On each 30 mm drive axle of a tracked carrier, something must keep the inner sprocket at its distance from the outer bearing. With the sprocket hub's outer end as datum, the face of the bearing's inner ring is 64.3 mm further out. The hub is 60 mm across and the ring 44 mm. The part turns with the axle and carries no torque. If one track takes half the loaded carrier's weight and scrubs sideways, up to 5 kN pushes along the axle. Mud and water reach it, and it must come off by hand when a sprocket is changed. The yearly need is 300.

Only a length, two square ends and a bore that passes the axle matter here, so I saw it from stock tube: seamless mild steel, 38 mm outside with a 3.6 mm wall.

The bore comes to 30.8 mm and at that size slips over the 30 mm axle without machining. Ordinary tube doesn't promise it: 0.5 mm less outside and 12.5% more wall leave only 29.4 mm. So each sawn piece is tried on a 30.2 mm plug before plating, and one that sticks is bored to 30.8 mm. The outside stays within both the 60 mm hub and the 44 mm inner ring, so the tube bears on turning parts only. Its section is 389 mm², and 5 kN gives 13 MPa.

At 64 mm long it leaves 0.3 mm of play, which takes up the saw's tolerance and lets the stack go together without force. Zinc plating keeps it from rusting onto the axle; paint would be rubbed off its ends.

The model, in CadQuery:

```python
"""Axle spacer."""

import cadquery as cq

AXLE_SPACERS = (64, 36.5)


def round_bar(d, length, wall=0):
    bar = cq.Workplane("XY").circle(d / 2)
    if wall:
        bar = bar.circle(d / 2 - wall)
    return bar.extrude(length)


result = round_bar(38, AXLE_SPACERS[0], 3.6)
```
